Behind an opening at the rear of a delivery robot sits the charging socket, and this piece holds it and closes that part of the bay. Take as datum the left of two M3 threads in the top of a steel shelf; the other is 68.5 mm to the right, and the shelf ends 14 mm towards the user. The visible face belongs 28 mm towards the user. The socket, with a 16 mm thread, a 19 mm flange behind and a nut in front, has its axis 26.5 mm right and 40.8 down. A divider ends 11 mm to the left, the opening's right edge lies 63 mm to the right with room behind it to 81, the bay's floor is 123.8 mm down, and a ledge there stands 25.6 mm towards the user. Plugging pushes or pulls with 50 N; 300 a year.

One bend does the whole job: a flange lies on the shelf and the face hangs from it. Laser-cut DC01 sheet of 1.9 mm folds cleanly and takes a black powder coat, which matters because the face is seen.

The panel is 88.5 mm wide. It stops 1 mm short of the divider and runs some 15 mm past the opening's edge, so no gap shows at that edge; the slit of 1 mm at the divider stays in sight. Its lower edge ends 1 mm above the bay's floor. The ledge stands 0.5 mm behind it, so a hard push is caught there after a small give.

The socket's hole is 16.2 mm, 0.2 over its thread. A pull of 50 N acts about 41 mm below the flange and bends it with 2,050 N mm. The weakest section is across the two 3.4 mm screw holes, 81.7 × 1.9 mm, which sees 42 MPa. The sheet yields at 140 MPa or more.

The model, in FreeCAD:

```python
"""Socket panel. x points right, y away from the user and z up; the datum, the left thread at the shelf's top, lies at (-4.5, -222, 187.8)."""

import math

import FreeCAD as App
import Part
from FreeCAD import Vector

SHEET = 1.9
PLATE = 3.04
THICK = 4.76
CLEAR = {3: 3.4, 4: 4.5, 5: 5.5, 6: 6.6, 8: 9, 10: 11}  # clearance holes
FLOOR_Z = 70
POST_L = 110
FLOOR_TOP = FLOOR_Z + THICK
MID_Z = FLOOR_TOP + POST_L
MID_TOP = MID_Z + PLATE
SILL_Z = 64
DIVIDER_X, DIVIDER_T, BAY_PLAY = -17, 3, 1
SOCKET_PANEL_Y = -250
PANEL_X = 74
PANEL_FLANGE_Y = -212
PANEL_SCREW_Y = -222
SOCKET_X = 22
SOCKET_Z = 147
SOCKET_HOLE = 16.2

SOCKET_PANEL_X = (DIVIDER_X + DIVIDER_T / 2 + BAY_PLAY, PANEL_X)
left, right = SOCKET_PANEL_X
PANEL_HOLES = [(x, PANEL_SCREW_Y) for x in (left + 10, right - 10)]
face_y = SOCKET_PANEL_Y
top = MID_TOP + SHEET
bottom = SILL_Z + BAY_PLAY

# Section of the bent sheet, with an inner bend radius of SHEET
inner, outer = SHEET, 2 * SHEET
bend_y, bend_z = face_y + outer, top - outer


def bend_point(radius, degrees):
    """A point on the bend, in the section's plane."""
    a = math.radians(degrees)
    return Vector(left, bend_y + radius * math.cos(a), bend_z + radius * math.sin(a))


flange_top = Vector(left, PANEL_FLANGE_Y, top)
flange_under = Vector(left, PANEL_FLANGE_Y, MID_TOP)
foot_front = Vector(left, face_y, bottom)
foot_back = Vector(left, face_y + SHEET, bottom)
section = Part.Wire([
    Part.LineSegment(flange_top, bend_point(outer, 90)).toShape(),
    Part.Arc(bend_point(outer, 90), bend_point(outer, 135), bend_point(outer, 180)).toShape(),
    Part.LineSegment(bend_point(outer, 180), foot_front).toShape(),
    Part.LineSegment(foot_front, foot_back).toShape(),
    Part.LineSegment(foot_back, bend_point(inner, 180)).toShape(),
    Part.Arc(bend_point(inner, 180), bend_point(inner, 135), bend_point(inner, 90)).toShape(),
    Part.LineSegment(bend_point(inner, 90), flange_under).toShape(),
    Part.LineSegment(flange_under, flange_top).toShape(),
])
panel = Part.Face(section).extrude(Vector(right - left, 0, 0))

# The free corners: the only edges as long as the sheet is thick
corners = [e for e in panel.Edges if abs(e.Length - SHEET) < 1e-4]
panel = panel.makeFillet(2, corners)

cutters = [
    Part.makeCylinder(CLEAR[3] / 2, SHEET + 2, Vector(x, y, MID_TOP - 1))
    for x, y in PANEL_HOLES
]
cutters.append(
    Part.makeCylinder(SOCKET_HOLE / 2, SHEET + 2, Vector(SOCKET_X, face_y - 1, SOCKET_Z), Vector(0, 1, 0))
)
panel = panel.cut(cutters)

result = panel
Part.show(result)
```
